The gripper of our underwater vehicle needs a jaw; two identical ones face each other, turned over. Together they must carry 6 kg in water, on flat objects up to 50 mm and on pipes of 25 to 40 mm.

Datum: the pivot, a 6 mm shoulder screw between two plates 14 mm apart; x forward, y away from the other jaw. The gripper's centreline is at y -20. A spool slides along it by 6.5 mm, and its groove must turn the jaw by about 30°. The groove's middle stands 3.5 mm behind the pivot when the jaws are shut, and 3 mm ahead of it when they are fully open. The groove is 8.3 mm wide, with radii of 3.4 mm at the root and 10 mm at the rim. The spool pulls each jaw with 750 N, or 1000 N at stall. Count on a friction of 0.4 with the wet object.

Fresh water to 200 m, 20 a year.

With the load hanging along the jaws, each tip needs 59 N / (2 x 0.4) = 74 N. A round 8 mm tail, 12 mm below the pivot, lies in the groove. The tip's flat is centred 51 mm ahead, so it gets 750 x 12 / 51 = 176 N. The tail sits 3 mm aft, so it swings evenly to both sides of square and the lever hardly changes.

The jaw is milled from 6061 plate, 13 mm thick, which leaves 1 mm between the side plates. It is then anodised.

The bite has a 14 mm flat at the tip. Behind it is a V, 26 mm wide and 7.5 mm deep, for pipes. All three faces take bonded 2 mm rubber pads, and the face is set back for them. Fully open, at 28°, the tip pads' rear edges stand 51 mm apart, which just admits a 50 mm object. The jaws then diverge, so the grip on such wide objects is to be tested.

The neck above the tail is the weakest place, about 6.1 mm wide. At stall it sees 1000 N x 6 mm / 81 mm³ = 74 MPa, well below yield. Fillets of 2.5 mm ease both throats.

The model, in build123d:

```python
"""Jaw. The pivot is the origin; the round tail lies in the spool's groove."""

from build123d import *

UNDER = (Align.CENTER, Align.CENTER, Align.MAX)
JAW_PIVOT = (24, 20)
JAW_T = 13
JAW_L = 58
TAIL_Y = 8
TAIL_D = 8
JAW_PAD, JAW_VEE = (12, JAW_T, 2), (31, 13, 7.5)  # the V's middle, half width and depth
TAIL_BACK = 3


def outline(corners, plane=Plane.XY):
    """A sketch through corners (u, v) or (u, v, radius)."""
    points = [c[:2] for c in corners]
    turning = sum(a[0] * b[1] - b[0] * a[1] for a, b in zip(points, points[1:] + points[:1]))
    with BuildSketch(plane) as sketch:
        Polygon(*(points if turning > 0 else points[::-1]), align=None)
        for u, v, radius in (c for c in corners if len(c) == 3):
            fillet(sketch.vertices().sort_by_distance((u, v, 0))[0], radius)
    return sketch.sketch


def holes(spots, d, depth):
    with Locations(*spots):
        Cylinder(d / 2, depth, align=UNDER, mode=Mode.SUBTRACT)


JAW_HOLE = 6.1
TAIL_AT, JAW_FACE = (-TAIL_BACK, TAIL_Y - JAW_PIVOT[1]), 2.5 + JAW_PAD[2] - JAW_PIVOT[1]
JAW_BITE = [(JAW_L, JAW_FACE), (JAW_VEE[0] + JAW_VEE[1], JAW_FACE), (JAW_VEE[0], JAW_FACE + JAW_VEE[2]), (JAW_VEE[0] - JAW_VEE[1], JAW_FACE)]  # the flat tip, and a V for bars and pipes of 20 to 45

x, y = TAIL_AT
bite = [(*corner, radius) for corner, radius in zip(JAW_BITE, (1, 2, 2.5, 2))]
with BuildPart() as jaw:
    with BuildSketch() as plan:
        add(outline([(-7, 7, 6), (10, 7, 20), (38, 1, 30), (JAW_L, -8, 4), *bite, (15, JAW_FACE, 2), (9, -6, 3), (1.5, -6, 2.5),
                     (x + 3.1, y - 0.8), (x - 3.1, y + 0.8), (-4.6, -5.5, 2.5), (-7, -2.5, 4)]))
        with Locations(TAIL_AT):
            Circle(TAIL_D / 2)
        fillet([plan.vertices().sort_by_distance(throat)[0] for throat in ((x + 3.6, y + 1.7, 0), (x - 2.5, y + 3.1, 0))], 2.5)
    extrude(amount=JAW_T / 2, both=True)
    holes([Pos(0, 0, JAW_T / 2)], JAW_HOLE, JAW_T)

result = jaw.part
```
